Two 6000 bearings (10 bore, 26 outside, 8 wide) sit on a robot's wheel axle with 10 mm between them. Your part keeps their inner rings apart and turns with the axle, whose seat is 10.01 mm. The inner rings are 15.1 across; outside that nothing may touch the bearing.

A loose ring, 9.9 long, 25.9 outside and 22 bore, keeps the outer rings apart. During assembly it hangs on your part, while axle and bearings are pushed together into a 26 mm housing bore with a 0.5 mm lead-in. It must find that bore unaided.

Side thrust from the wheel reaches 250 N. The bearings are shielded, and the place is dry. Two per robot makes 2,000 a year.

A plain tube would space the inner rings, but the loose outer ring would drop by several millimetres and catch on the housing's mouth. So the spacer also has to centre its neighbour.

It is turned from free-cutting steel bar in one shape: a 14 mm neck at each end and a 21.4 mm collar between. The necks stay inside the 15.1 mm inner rings. They are 2 mm long, which holds the collar clear of shields and outer rings.

The collar leaves 0.3 mm to the outer ring's bore. With the play on the axle, that ring can hang about 0.35 low, so its edge reaches a radius of 13.3. The lead-in opens to 13.5 and catches it.

The bore is 10.1, to slide over the bearing seat. The length is 10, a tenth more than the outer ring, so the two bearings are never wedged apart. Thrust is no issue: 250 N on about 50 mm² of end face is 5 MPa.

The model, in FreeCAD:

```python
"""Inner spacer."""

import FreeCAD as App
import Part
from FreeCAD import Vector

BEARING_BORE = 10
SPACER_L, INNER_SPACER_D, OUTER_SPACER_BORE, SPACER_PLAY, SPACER_EDGE = 10, 14, 22, 0.1, 0.3
SPACER_COLLAR_D, SPACER_NECK = OUTER_SPACER_BORE - 0.6, 2  # the inner spacer's collar keeps the two spacers on one axis

bore_r = (BEARING_BORE + SPACER_PLAY) / 2
neck_r = INNER_SPACER_D / 2
collar_r = SPACER_COLLAR_D / 2
collar_top = SPACER_L - SPACER_NECK

# half section as (radius, height), chamfers included
section = [
    (bore_r + SPACER_EDGE, 0),
    (neck_r - SPACER_EDGE, 0),
    (neck_r, SPACER_EDGE),
    (neck_r, SPACER_NECK),
    (collar_r - SPACER_EDGE, SPACER_NECK),
    (collar_r, SPACER_NECK + SPACER_EDGE),
    (collar_r, collar_top - SPACER_EDGE),
    (collar_r - SPACER_EDGE, collar_top),
    (neck_r, collar_top),
    (neck_r, SPACER_L - SPACER_EDGE),
    (neck_r - SPACER_EDGE, SPACER_L),
    (bore_r + SPACER_EDGE, SPACER_L),
    (bore_r, SPACER_L - SPACER_EDGE),
    (bore_r, SPACER_EDGE),
]
points = [Vector(r, 0, z) for r, z in section]
profile = Part.Face(Part.makePolygon(points + [points[0]]))
ring = profile.revolve(Vector(0, 0, 0), Vector(0, 0, 1), 360)

result = ring
Part.show(result)
```
